The front of a pasta machine needs closing between its side plates. The guard leads dough toward the rollers and hides what lies behind.

- Datum: forward from the plane between the two rollers, and up from the table.
- Side plates: 150 mm apart, 1 mm thick, ending 55 mm forward.
- Front roller: 25 mm diameter, axis 13.2 forward, 86 up; it turns.
- Spacer tube to be hidden: 8 mm diameter, at 43 forward, 86 up.
- A scraper's flange lies 75 up, from 32 to 43 forward; stay clear of it.
- Slots in both plates, 4.2 x 1 mm: one at 23.9 forward, 103.8 up, rising forward at 30.5 degrees; one at 37.7 forward, 69.7 up, rising forward at 17.5 degrees.
- Light loads only: dough, a hand, a brush. Food contact.
- Fitted by hand before the second plate goes on. 100,000 a year.

With only light loads, 0.5 mm DC01 steel is enough; its folds stiffen it over the 150 mm span. It is notched and folded in a progressive die, then polished and chromed for the dough.

Three bends with one inner radius, 1.5 mm, wrap the strip round the spacer tube. The top facet slopes down to the roller and stops 1.8 mm short of it, so dough slides in and nothing rubs. The front wall stands 52 mm forward, inside the plates' edge. The bottom facet turns back under the scraper's flange.

The strip is 149.7 mm long, a loose fit between the plates. Two tabs at each end, 37 mm apart, enter the slots, so the guard can't turn and needs no screws. They are 4 mm wide, with corners cut back by 0.9 mm to find the slots as the second plate comes down.

CAD program (CadQuery, mm):

```python
"""Front guard. A folded strip with pointed tabs at both ends."""

from math import atan2, degrees
import cadquery as cq

SPAN = 150
HALF = SPAN / 2
GUARD_T, GUARD_R, GUARD_L = 0.5, 1.5, SPAN - 0.3
TAB_W = 4
TAB_TAPER = 0.9
GUARD_END = HALF + 3.5
FRONT_GUARD = [(-17, 100), (-34, 110), (-52, 95.5), (-52, 74), (-33, 68)], [(0, 0.4), (3, 0.75)]


def beside(line, distance):
    """The corners of a line that runs at a distance to the left of another."""
    points = [cq.Vector(*point) for point in line]
    runs = [(b - a).normalized() for a, b in zip(points, points[1:])]
    normals = [cq.Vector(-run.y, run.x) for run in runs]
    corners = []
    for point, n1, n2 in zip(points, normals[:1] + normals, normals + normals[-1:]):
        corner = point + (n1 + n2) * (distance / (1 + n1.dot(n2)))
        corners.append((corner.x, corner.y))
    return corners


def folded(line, thickness, radius, length):
    """A strip that is folded along a centre line, with all bends to the left."""
    inner = beside(line, thickness / 2)
    outer = beside(line, -thickness / 2)
    strip = (
        cq.Workplane("YZ")
        .polyline(inner + outer[::-1])
        .close()
        .extrude(length / 2, both=True)
    )
    for corners, r in [(inner, radius), (outer, radius + thickness)]:
        for y, z in corners[1:-1]:
            strip = strip.edges(cq.selectors.NearestToPointSelector((0, y, z))).fillet(r)
    return strip


def tab_places(line, tabs):
    places = []
    for facet, share in tabs:
        start, end = cq.Vector(*line[facet]), cq.Vector(*line[facet + 1])
        run = end - start
        place = start + run * share
        places.append(((0, place.x, place.y), degrees(atan2(run.y, run.x))))
    return places


guard = FRONT_GUARD
thickness = GUARD_T
radius = GUARD_R
tab = TAB_W
end = GUARD_END

strip = folded(guard[0], thickness, radius, GUARD_L)
tabs = cq.Workplane("XY").box(2 * end, tab, thickness).edges("|Z").chamfer(TAB_TAPER)
for position, angle in tab_places(*guard):
    strip = strip.union(tabs.rotate((0, 0, 0), (1, 0, 0), angle).translate(position))

result = strip
```
